- Mounts a servo motor inside the cast base of a robot arm and lets its belt be tensioned.
- Datum: motor axis, with x along the belt.
- Motor: 130 mm square flange, 12 mm thick, spigot 110 mm, four M8 x 20 screws on a 145 mm circle, put in from the motor's side. Mass 11 kg.
- Casting: four M8 threads at x ±25, y ±84 mm, on ledges in a round recess of 214 mm.
- Motor and plate go in together through a round opening of 220 mm.
- Belt adjustment: 4 mm each way along x.
- Belt pull: 29 N m peak on a pulley of 56 mm pitch diameter, about 1 kN.
- Dry, closed space. 60 a year.

The opening and the recess are round, so the plate is too: a 204 mm disc, cut to 140 mm across x. It passes the 220 mm opening, and when it shifts by 4 mm in the recess it still has about 2 mm left.

It is laser-cut from 9.53 mm mild steel. The motor's screws reach 8 mm past the flange, and steel of this thickness gives them a full diameter of thread without nuts. Aluminium would hold these threads less well.

The casting's four screws pass through slots 9.6 mm wide and 8 mm longer than that, along x. The motor slides to tension the belt and is then clamped, so friction holds the 1 kN pull. The middle hole is 110.3 mm, which centres the spigot closely enough, since the belt's tension sets the final place. Zinc plating protects the cut edges.

The model, in build123d:

```python
"""Motor plate."""

import math
from collections import namedtuple
from build123d import *

Motor = namedtuple("Motor", "square flange spigot circle screw stator brake shaft shaft_l hub end_screw")
ARM_MOTOR = Motor(130, 12, 110, 145, 8, 125, 38, 22, 50, 26, 8)
MOTOR_PLATE = (140, 204, 9.53)
MOTOR_PLATE_SCREWS = [(x, y) for x in (-25, 25) for y in (-84, 84)]
UP = (0, 0, 1)
RIGHT = (1, 0, 0)
BACK = (0, 1, 0)
BELOW = (Align.CENTER, Align.CENTER, Align.MAX)
CUT = Mode.SUBTRACT


def frame(origin, z, x=None):
    return Plane(origin=origin, x_dir=x or (BACK if abs(z[0]) == 1 else RIGHT), z_dir=z).location


def facing(way, level, spots):
    """Places on a face that looks along an axis; spots give the two other coordinates."""
    axis = [abs(v) for v in way].index(1)
    return [frame((*s[:axis], level, *s[axis:]), way) for s in spots]


def circle(d, n, x=0, y=0):
    return [(x + d / 2 * math.cos(a), y + d / 2 * math.sin(a)) for a in (math.tau * (k + 0.5) / n for k in range(n))]


def bore(places, d, depth):
    with Locations(*places):
        Cylinder(d / 2, depth, align=BELOW, mode=CUT)


w, d, t = MOTOR_PLATE
with BuildPart() as plate:
    with BuildSketch():
        Circle(d / 2)
        Rectangle(w, d, mode=Mode.INTERSECT)
        Circle(ARM_MOTOR.spigot / 2 + 0.15, mode=CUT)
        with Locations(*MOTOR_PLATE_SCREWS):  # slots tension the belt
            SlotCenterToCenter(8, 9.6, mode=CUT)
    extrude(amount=t)
    bore(facing(UP, t, circle(ARM_MOTOR.circle, 4)), ARM_MOTOR.screw, t)

result = plate.part
```
